A 48 mm mecanum wheel has a hub made of two halves that meet in its middle plane. This is the half for right-handed wheels. Datum: wheel axis and middle plane.

- Nine rollers, 40° apart, their axes 19.6 from the wheel axis and at 45° to it, leaning like a right-hand thread.
- Roller: 21.8 long, 8.8 thick at its middle, 6.2 at its ends; 0.5 end play.
- Each roller's pin is 1.5 thick and 26.7 long under its 2.2 × 0.5 head, centred on the roller. A 1.62 knurl under the head must grip on the outer side; the tail must slide.
- Wheel centre: stem 11.4; three screw bosses, 4.4 across, at radius 8.6, ending 1.5 from the middle plane; disc of radius 13.2 between 8.5 and 10, with ribs up to 10.7.
- A deck edge passes 15 from the middle plane.
- Roller load 2.5 N, thrust 2 N. Only the rollers may touch the floor.
- 8,000 a year.

Each half carries one lug per roller, so everything under the lugs opens to the middle plane and a plain two-part mould can draw it. I use ABS. The pin holes lie at 45° to the draw, so they are drilled afterwards in an indexing jig and need no slides.

Three pegs and three holes at mirrored angles let the same piece, turned over, be the other half.

The drum is 14.7 in radius, 0.5 clear of the rollers' middles, and 13.3 inside, round the centre's disc. Its 1.5 web has an 11.6 bore for the stem and three screw holes.

Lug faces stand 11.15 from the roller's middle. A groove in each lug's back opens towards the wheel's face, so that it can draw too, and leaves 2.2 of lug as a seat for the pin's head. The cut rises 3.6 above its floor, so that it comes out through the ring. A rise of 2.6 would clear the lug's nose, but at the groove's inner end the ring would leave a lip, up to 0.35 thick, that reaches 0.3 over the groove and keeps the mould from drawing. The 1.55 hole grips the knurl and lets the tail slide. The lug's nose ends 0.7 inside the tread.

The model, in CadQuery:

```python
"""Right hub half."""

from math import radians, sqrt, tan
import cadquery as cq

WHEEL_R = 24
DRAFT = 1
ROLLERS = 9
ROLLER_ANGLE = 45
TYRE_R = 4.4
ROLLER_CIRCLE = WHEEL_R - TYRE_R
CORE_L = 21.8
END_PLAY = 0.5
HUB_W = 13
WEB = 1.5
DRUM_R, DRUM_BORE_R = 14.7, 13.3
RING_R, RING_Z, RING_FOOT_Z, RING_FACE_R, RING_ARC, RING_LEAD = 16.8, 9.7, 6.5, 15.4, 5, 0.4
LUG_FACE = (CORE_L + END_PLAY) / 2
LUG_HALF, LUG_DEEP, LUG_DROP, LUG_ROOT = 2.8, 4.6, 0.9, 9.1  # the nose stays 0.7 inside the tread
SEAT, SEAT_R, GROOVE_L, GROOVE_TIP_R = 2.2, 1.3, 6, 0.3  # teardrop groove in the lug's back; its floor seats the pin's head
PIN_HOLE = 1.55
PILOT_HOLE = 11.6
HUB_SCREWS, SCREW_CIRCLE, HUB_SCREW_HOLE = 3, 8.6, 2.4
PEG_D, PEG_L, PEG_HOLE, PEG_CIRCLE, PEG_ANGLE = 2.4, 1.4, 2.6, 10, 40  # clock the halves


def roller_place(hand, k):
    """Roller k in its wheel: x points outward, z along the roller. hand: +1 right-handed, -1 left-handed."""
    return (cq.Location((0, 0, 0), (0, 0, 1), 360 / ROLLERS * k)
            * cq.Location((ROLLER_CIRCLE, 0, 0), (1, 0, 0), -ROLLER_ANGLE * hand))


def teardrop(z, head_r, tip_r, shift):
    slope = (head_r - tip_r) / GROOVE_L
    nx, ny = -slope, sqrt(1 - slope ** 2)
    return (
        cq.Workplane("XY", origin=(0, 0, z))
        .moveTo(head_r * nx, shift - head_r * ny)
        .threePointArc((head_r, shift), (head_r * nx, shift + head_r * ny))
        .lineTo(tip_r * nx - GROOVE_L, shift + tip_r * ny)
        .threePointArc((-tip_r - GROOVE_L, shift), (tip_r * nx - GROOVE_L, shift - tip_r * ny))
        .close()
        .val()
    )


def lug_post():
    """A post with a bullet nose that carries on the roller's outline, in the roller's coordinates."""
    section = cq.Plane(origin=(-LUG_DROP, 0, LUG_FACE), xDir=(0, 1, 0), normal=(1, 0, 0))
    post = (
        cq.Workplane(section)
        .moveTo(LUG_HALF, 0)
        .ellipseArc(LUG_HALF, LUG_DEEP, 0, 180)
        .close()
        .extrude(-LUG_ROOT)
    )
    nose = (
        cq.Workplane(section)
        .moveTo(0, LUG_DEEP)
        .ellipseArc(LUG_HALF, LUG_DEEP, 90, 180)
        .lineTo(0, 0)
        .close()
        .revolve(180, (0, 0, 0), (0, 1, 0))
    )
    return post.union(nose).val()


def lug_groove(hand):
    """It opens toward the wheel's face, so that the mould draws out of it."""
    rise = LUG_DEEP - SEAT + 1.2  # past the lug's nose and out through the ring
    spread = rise * tan(radians(ROLLER_ANGLE + 2 * DRAFT)) / 2
    floor = LUG_FACE + SEAT
    return cq.Solid.makeLoft(
        [
            teardrop(floor, SEAT_R, GROOVE_TIP_R, 0),
            teardrop(floor + rise, SEAT_R + spread, GROOVE_TIP_R + spread, -hand * spread),
        ],
        True,
    )


def hub_moulding(hand):
    slope = tan(radians(DRAFT))
    bore_top = DRUM_BORE_R + (HUB_W - WEB) * slope
    post, groove = lug_post(), lug_groove(hand)
    hub = (
        cq.Workplane("XZ")
        .moveTo(0, 0)
        .lineTo(DRUM_R, 0)
        .lineTo(DRUM_R + 3 * slope * RING_FOOT_Z, RING_FOOT_Z)
        .lineTo(RING_R, RING_Z)
        .radiusArc((RING_FACE_R, HUB_W), -RING_ARC)
        .lineTo(0, HUB_W)
        .close()
        .revolve(360, (0, 0, 0), (0, 1, 0))
    )
    for k in range(ROLLERS):
        hub = hub.union(cq.Workplane(obj=post.moved(roller_place(hand, k))))
    for k in range(ROLLERS):
        hub = hub.cut(cq.Workplane(obj=groove.moved(roller_place(hand, k))))

    room = (
        cq.Sketch()
        .polygon([
            (0, -1), (PILOT_HOLE / 2, -1), (PILOT_HOLE / 2, WEB - 0.4), (PILOT_HOLE / 2 + 0.4, WEB),
            (DRUM_BORE_R, WEB), (bore_top, HUB_W - RING_LEAD),
            (bore_top + RING_LEAD + 1, HUB_W + 1), (0, HUB_W + 1), (0, -1),
        ])
        .vertices(cq.selectors.NearestToPointSelector((DRUM_BORE_R, WEB, 0)))
        .fillet(WEB / 2)
    )
    hub = hub.cut(cq.Workplane("XZ").placeSketch(room).revolve(360, (0, 0, 0), (0, 1, 0)))

    screw_holes = (
        cq.Workplane("XY")
        .polarArray(SCREW_CIRCLE, 0, 360, HUB_SCREWS)
        .circle(HUB_SCREW_HOLE / 2)
        .extrude(WEB)
    )
    peg_holes = (
        cq.Workplane("XY")
        .polarArray(PEG_CIRCLE, -PEG_ANGLE, 360, HUB_SCREWS)
        .circle(PEG_HOLE / 2)
        .extrude(WEB)
    )
    pegs = (
        cq.Workplane("XY")
        .polarArray(PEG_CIRCLE, PEG_ANGLE, 360, HUB_SCREWS)
        .circle(PEG_D / 2)
        .extrude(-PEG_L)
    )
    return hub.cut(screw_holes).cut(peg_holes).union(pegs).edges("<Z").chamfer(0.3)


hand = 1

hub = hub_moulding(hand)
pin_hole = (
    cq.Workplane("XY", origin=(0, 0, LUG_FACE + SEAT / 2))
    .cylinder(SEAT + 0.4, PIN_HOLE / 2)
    .val()
)
for k in range(ROLLERS):
    hub = hub.cut(cq.Workplane(obj=pin_hole.moved(roller_place(hand, k))))

result = hub
```
